- Front end of a 2.9 kW servo motor: bolts it to a machine and carries the main bearing. Mounting face z = 0, machine on +z.
- Machine: pilot 114.3 h7, 3.2 high; four M12 on a 200 circle at 45°; 180 square.
- Steel bearing liner, 88.1 outside, pressed in from z = −10 to −28.5. Its 85 mm bearing ends at −29.
- Retainer on that bearing: 104 across; M3 threads at radius 47.5, at 60°, 120°, 240°, 300°; 3 mm dowels at 0° and 180°, 7 proud. Its M3 × 25 screws come from the front, each on a bonded seal 7.5 × 1.
- Frame face at −22: spigot 168.96 × 5.3 with O-ring; M10 threads at (−45.5, −80) and each 90° on; 3 mm dowel at (−51, −72), 5 proud.
- Potted winding: radius 53.6 to 81.5, up to −17.
- Shaft 45, with a circlip out to radius 28.5 from z = −10 to −8; optional oil seal 45 × 66.
- Bearing load 3.1 kN radial, 490 N axial; torque 54 Nm.
- Coolant spray; 20,000 a year.

The bearing has to sit inside the winding ring, so the bracket is a flange with a hub reaching back from it. At 20,000 a year I die-cast it in A380 and turn the faces that locate something.

The hub and its screw bosses stay at least 1 mm inside the potted winding. A web 4 to 5 mm thick joins hub and flange, stiffened by six ribs that stop at z = −15, 2 mm short of the resin.

The liner's seat is 88 mm, for a 0.1 mm press fit. The hub ends at −28.8, so the bearing stands 0.2 mm proud and the retainer really clamps it. The frame's socket is 169 mm, with a 20° lead-in that spares the O-ring.

The M10 heads are 10 mm high and lie in pockets 11.5 mm deep, open to the flange's edge, so they stay below the mounting face. A 66 mm bore in the nose takes the optional seal.

CAD program (build123d, mm):

```python
"""Front bracket."""

from functools import cache
from math import cos, radians, sin, tan
from build123d import *

FACE_Z = 160  # mounting face, from the motor's rear end, as are FRAME_Z and FRONT_BEARING_Z; the part is drawn with this face at z = 0
FRAME_Z, FRAME_L = 73, 65
STOCK = 0.5  # left on faces that are machined
DRAFT, CORE_DRAFT = 1.5, 2.5
LEAD = 0.5  # lead-in chamfers
BARREL_R = 87
RIB_W, RIB_OFF, RIB_TOP = 18, 45.5, 89.8
SCREW_OFF = 80
SCREW_HOLE = 11
SPIGOT_D = 169
SOCKET_DEPTH = 5.5
SEAL_LEAD, SEAL_LEAD_ANGLE = 1.2, 20  # the socket's lead-in for the O-ring, ISO 3601-2
DOWEL_HOLE = 3.1
DOWEL_DEPTH = 6.5
FRONT_DOWEL = (-51, -72)
FRONT_SCREWS = [(-RIB_OFF, -SCREW_OFF), (SCREW_OFF, -RIB_OFF), (RIB_OFF, SCREW_OFF), (-SCREW_OFF, RIB_OFF)]
FLANGE, FLANGE_T, CORNER_R = 180, 18, 30
JOINT = FRAME_Z + FRAME_L - FACE_Z
BOLT_CIRCLE, BOLT_HOLE = 200, 13.5
PILOT_D, PILOT_H, PILOT_IN_R = 114.29, 3.2, 52
RELIEF_R, RELIEF_DEPTH = (62, 77.5), 0.5
RECESS_DEPTH, NOSE_R, NOSE_H = 5.5, 38.5, 2.7
SEAL_BORE, SEAL_DEPTH, SHAFT_HOLE = 66, 5, 46  # seat for the optional oil seal, 45 x 66
POCKET_W, POCKET_DEPTH = 18.5, 11.5
BRIDGES, BRIDGE_ANGLE, BRIDGE_W, BRIDGE_H = 3, 90, 17, 0.5  # across the recess, from the nose to the pilot
JACK_AT, JACK_D = (61, -81.5), 5
BACK_CORE_DEPTH, BOLT_SEAT_D = 12.5, 21
WEB_T, ROOM_R, HUB_R = 5, 84.2, 48.5
CLIP_ROOM, RING_ROOM = (30, 7.5), (38.5, 9.2)  # radius and depth, clear of circlip and bearing seal
FRONT_BEARING = (45, 85, 19)
FRONT_BEARING_Z = 131
FRONT_SEAT_D = 88
NIP = 0.2  # the outer ring stands proud of its hub by more than its width may vary, so the retainer squeezes it
RETAINER_R, SCREW_ANGLES, DOWEL_ANGLES, GUIDE_DEPTH = 47.5, (60, 120, 240, 300), (0, 180), 8
RETAINER_HOLE = 3.6
RETAINER_SEAT = 8
RETAINER_SPOT = 8
BEARING_TOP = FRONT_BEARING_Z + FRONT_BEARING[2] - FACE_Z
HUB_END = FRONT_BEARING_Z + NIP - FACE_Z


def lean(depth, angle=DRAFT):
    return depth * tan(radians(angle))


def polar(r, angle):
    return r * cos(radians(angle)), r * sin(radians(angle))


def turned(point, angle):
    c, s = polar(1, angle)
    return point[0] * c - point[1] * s, point[0] * s + point[1] * c


def profile(points, plane=Plane.XZ):
    """A closed outline; a third number rounds that corner."""
    with BuildSketch(plane) as sketch:
        Polygon(*[p[:2] for p in points], align=None)
        for x, y, radius in (p for p in points if len(p) == 3):
            fillet(sketch.vertices().sort_by_distance((x, y, 0))[0], radius)
    return sketch.sketch


def circles(d, z, places=((0, 0),)):
    with BuildSketch(Plane.XY.offset(z)) as sketch:
        with Locations(*places):
            Circle(d / 2)
    return sketch.sketch


def pad(w, h, r, plane, at=(0, 0)):
    with BuildSketch(plane) as sketch:
        with Locations(at):
            RectangleRounded(w, h, r)
    return sketch.sketch


def bored(d, depth):
    """Plain holes into the face at the current locations."""
    Cylinder(d / 2, depth, align=(Align.CENTER, Align.CENTER, Align.MAX), mode=Mode.SUBTRACT)


def below(z, places):
    """Places on a face that looks down."""
    return Locations(*[Location((x, y, z), (180, 0, 0)) for x, y in places])


@cache
def front_room():
    """What the moving die half forms inside the front bracket: the room for the coil ends, round a ribbed hub, and the hollows under the bridges."""
    end, roof = HUB_END - STOCK, -WEB_T
    with BuildPart() as room:
        revolve(profile([(HUB_R, end), (ROOM_R + lean(JOINT - end), end), (ROOM_R - lean(roof - JOINT), roof, 1),
                         (PILOT_IN_R + 6, roof, 2), (HUB_R + lean(roof - 9 - end, CORE_DRAFT), roof - 9, 3)]), Axis.Z)
        with Locations(*[(x, y, end) for x, y in FRONT_SCREWS]):
            Cone(12, 12 + lean(30, CORE_DRAFT), 30, align=(Align.CENTER, Align.CENTER, Align.MIN), mode=Mode.SUBTRACT)
        with Locations(*[(x, y, end) for x, y in retainer_holes() + retainer_dowels()]):
            Cone(4.5, 4.5 + lean(30, CORE_DRAFT), 30, align=(Align.CENTER, Align.CENTER, Align.MIN), mode=Mode.SUBTRACT)
        rib = extrude(profile([(-1.6, -15, 1), (1.6, -15, 1), (2.1, 0), (-2.1, 0)], Plane.YZ.offset(HUB_R - 2)), 42, dir=(1, 0, 0), mode=Mode.PRIVATE)
        with PolarLocations(0, 2 * BRIDGES):
            add(rib, mode=Mode.SUBTRACT)
        under_bridge = [extrude(pad(w, BRIDGE_W - 4, 1.5, Plane.XY.offset(roof), (r + w / 2, 0)), depth, dir=(0, 0, -1), taper=-CORE_DRAFT, mode=Mode.PRIVATE)
                        for r, w, depth in ((HUB_R + 1.2, 11, 10), (SEAL_BORE / 2 + 2, 6.8, 6))]
        with PolarLocations(0, BRIDGES, BRIDGE_ANGLE):
            add(under_bridge)
    return room.part


@cache
def front_casting():
    """The front bracket as it leaves the die. Origin: the mounting face. It parts at the flange's back."""
    back, joint, end = -FLANGE_T, JOINT - STOCK, HUB_END - STOCK
    seat, pilot = FRONT_SEAT_D / 2 - 0.3, PILOT_D / 2 + STOCK
    outline = pad(FLANGE, FLANGE, CORNER_R, Plane.XY.offset(back))
    with BuildPart() as stub:  # carries the frame's section on to the flange
        revolve(profile([(0, back + 1), (BARREL_R + 2.8, back + 1), (BARREL_R + 2.8, back), (BARREL_R + 0.15, back, 2.5), (BARREL_R, joint), (0, joint)]), Axis.Z)
        half = RIB_W / 2
        root = profile([(-half - 3, back + 1), (-half - 3, back), (-half - 0.15, back, 2.5), (-half, joint), (half, joint), (half + 0.15, back, 2.5), (half + 3, back), (half + 3, back + 1)])
        rib = extrude(root, FLANGE / 2 + 1, both=True, mode=Mode.PRIVATE)
        with Locations((RIB_OFF, 0), (-RIB_OFF, 0), Location((0, RIB_OFF), 90), Location((0, -RIB_OFF), 90)):
            add(rib)
        extrude(outline, back - joint, dir=(0, 0, -1), taper=DRAFT, mode=Mode.INTERSECT)
    with BuildPart() as casting:
        extrude(outline, FLANGE_T + STOCK, taper=1)
        add(stub.part)
        extrude(circles(2 * HUB_R + 12, end), joint - end + 1)
        revolve(profile([(0, 0), (pilot + lean(PILOT_H), 0), (pilot, PILOT_H, 0.5), (0, PILOT_H)]), Axis.Z)
        revolve(profile([(RELIEF_R[0], -RELIEF_DEPTH), (RELIEF_R[1], -RELIEF_DEPTH), (RELIEF_R[1] + 0.3, 1), (RELIEF_R[0] - 0.3, 1)]), Axis.Z, mode=Mode.SUBTRACT)
        # recess inside the pilot, nose and oil seal seat
        revolve(profile([(0, PILOT_H + 1), (0, STOCK - SEAL_DEPTH), (SEAL_BORE / 2 - 0.7, STOCK - SEAL_DEPTH, 1), (SEAL_BORE / 2 - 0.3, NOSE_H), (NOSE_R, NOSE_H, 0.6),
                         (NOSE_R + 0.4, -RECESS_DEPTH, 1), (PILOT_IN_R - 0.4, -RECESS_DEPTH, 1), (PILOT_IN_R, PILOT_H + 1)]), Axis.Z, mode=Mode.SUBTRACT)
        half = BRIDGE_W / 2
        section = profile([(-half - 0.4, -RECESS_DEPTH - 0.5), (half + 0.4, -RECESS_DEPTH - 0.5), (half, BRIDGE_H, 0.8), (-half, BRIDGE_H, 0.8)], Plane.YZ.offset(NOSE_R - 2.5))
        bridge = extrude(section, PILOT_IN_R - NOSE_R + 3, dir=(1, 0, 0), mode=Mode.PRIVATE)
        with PolarLocations(0, BRIDGES, BRIDGE_ANGLE):
            add(bridge)
        # bearing seat and room for the coils
        revolve(profile([(0, end), (seat, end), (seat - 0.45, BEARING_TOP - STOCK, 1), (RING_ROOM[0], BEARING_TOP - STOCK), (RING_ROOM[0] - 0.3, -RING_ROOM[1], 0.6), (CLIP_ROOM[0], -RING_ROOM[1]),
                         (CLIP_ROOM[0] - 0.3, -CLIP_ROOM[1], 1), (0, -CLIP_ROOM[1])]), Axis.Z, mode=Mode.SUBTRACT)
        add(front_room(), mode=Mode.SUBTRACT)
        with BuildSketch(Plane.XY.offset(-POCKET_DEPTH)):
            SlotCenterPoint((-RIB_OFF, -SCREW_OFF - 10), (-RIB_OFF, -SCREW_OFF), POCKET_W - 0.4)
        screw_pocket = extrude(amount=POCKET_DEPTH + 1, taper=-DRAFT, mode=Mode.PRIVATE)
        under_rib = profile([(RIB_OFF - 7, 2.6 - RIB_TOP, 1.5), (RIB_OFF + 7, 2.6 - RIB_TOP, 1.5), (RIB_OFF + 7, -68.5, 1.5), (RIB_OFF - 7, -78, 1.5)], Plane.XY.offset(joint))
        cored = extrude(under_rib, -joint - WEB_T, dir=(0, 0, 1), taper=CORE_DRAFT, mode=Mode.PRIVATE)  # under the ribs without a screw
        with PolarLocations(0, 4):
            add([screw_pocket, cored], mode=Mode.SUBTRACT)
        # the flange's back is cored beside the bolt seats and the ribs
        with BuildSketch(Plane.XY.offset(back - 2.5)) as cores:
            bolt, near = polar(BOLT_CIRCLE / 2, 45), RIB_OFF + RIB_W / 2 + 2.1
            Polygon((near, near), (87, near), (85.6, 69.7), bolt, (69.7, 85.6), (near, 87), align=None)
            Circle(BARREL_R + 0.6, mode=Mode.SUBTRACT)
            with BuildSketch(mode=Mode.SUBTRACT):
                with Locations(bolt):
                    Circle(BOLT_SEAT_D / 2)
                Circle(BARREL_R + 4, mode=Mode.SUBTRACT)
            fillet(cores.vertices(), 1.5)
            with Locations((30, 86.2), Location((86.2, 30), 90)):
                SlotOverall(7.6, 4.2)
        hollows = extrude(amount=BACK_CORE_DEPTH + 2.5, taper=2, mode=Mode.PRIVATE)
        with PolarLocations(0, 4):
            add(hollows, mode=Mode.SUBTRACT)
        with Locations(*[(x, y, back) for x, y in FRONT_SCREWS]):
            Cone(SCREW_HOLE / 2 - 0.7, SCREW_HOLE / 2 - 0.3, FLANGE_T - POCKET_DEPTH, align=(Align.CENTER, Align.CENTER, Align.MIN), mode=Mode.SUBTRACT)
        with Locations((0, 0, back)), PolarLocations(BOLT_CIRCLE / 2, 4, 45):
            Cone(BOLT_HOLE / 2 - 0.9, BOLT_HOLE / 2 - 0.3, FLANGE_T + STOCK, align=(Align.CENTER, Align.CENTER, Align.MIN), mode=Mode.SUBTRACT)
    return casting.part


def jack_holes():
    return [turned(JACK_AT, 90 * k) for k in range(4)]


def retainer_holes():
    return [polar(RETAINER_R, a) for a in SCREW_ANGLES]


def retainer_dowels():
    return [polar(RETAINER_R, a) for a in DOWEL_ANGLES]


seat, socket, pilot, seal = FRONT_SEAT_D / 2, SPIGOT_D / 2, PILOT_D / 2, SEAL_BORE / 2
with BuildPart() as bracket:
    add(front_casting())
    revolve(profile([(FLANGE, 0), (pilot, 0), (pilot, PILOT_H - LEAD), (pilot - 2 * LEAD, PILOT_H + LEAD), (FLANGE, PILOT_H + LEAD)]), Axis.Z, mode=Mode.SUBTRACT)
    revolve(profile([(0, NOSE_H + 0.5), (seal + 1.5, NOSE_H + 0.5), (seal, NOSE_H - 1), (seal, -SEAL_DEPTH), (SHAFT_HOLE / 2, -SEAL_DEPTH), (SHAFT_HOLE / 2, BEARING_TOP), (seat, BEARING_TOP),
                     (seat, HUB_END + LEAD), (seat + LEAD, HUB_END), (HUB_R + 12, HUB_END), (HUB_R + 12, JOINT + SOCKET_DEPTH), (socket, JOINT + SOCKET_DEPTH),
                     (socket, JOINT + SEAL_LEAD), (socket + lean(SEAL_LEAD, SEAL_LEAD_ANGLE), JOINT), (FLANGE, JOINT), (FLANGE, HUB_END - 1), (0, HUB_END - 1)]), Axis.Z, mode=Mode.SUBTRACT)
    with PolarLocations(BOLT_CIRCLE / 2, 4, 45):
        Hole(BOLT_HOLE / 2)
    with Locations(*FRONT_SCREWS):
        Hole(SCREW_HOLE / 2)
    with Locations(*jack_holes()):
        CounterSinkHole(JACK_D / 2, JACK_D / 2 + LEAD, FLANGE_T - BACK_CORE_DEPTH + 1, 90)
    with Locations(*retainer_holes()):
        CounterBoreHole(RETAINER_HOLE / 2, RETAINER_SPOT / 2, RETAINER_SEAT)
    with below(JOINT, [FRONT_DOWEL]):
        bored(DOWEL_HOLE, DOWEL_DEPTH)
    with below(HUB_END, retainer_dowels()):
        CounterSinkHole(DOWEL_HOLE / 2, DOWEL_HOLE / 2 + LEAD, GUIDE_DEPTH, 90)

result = bracket.part
```
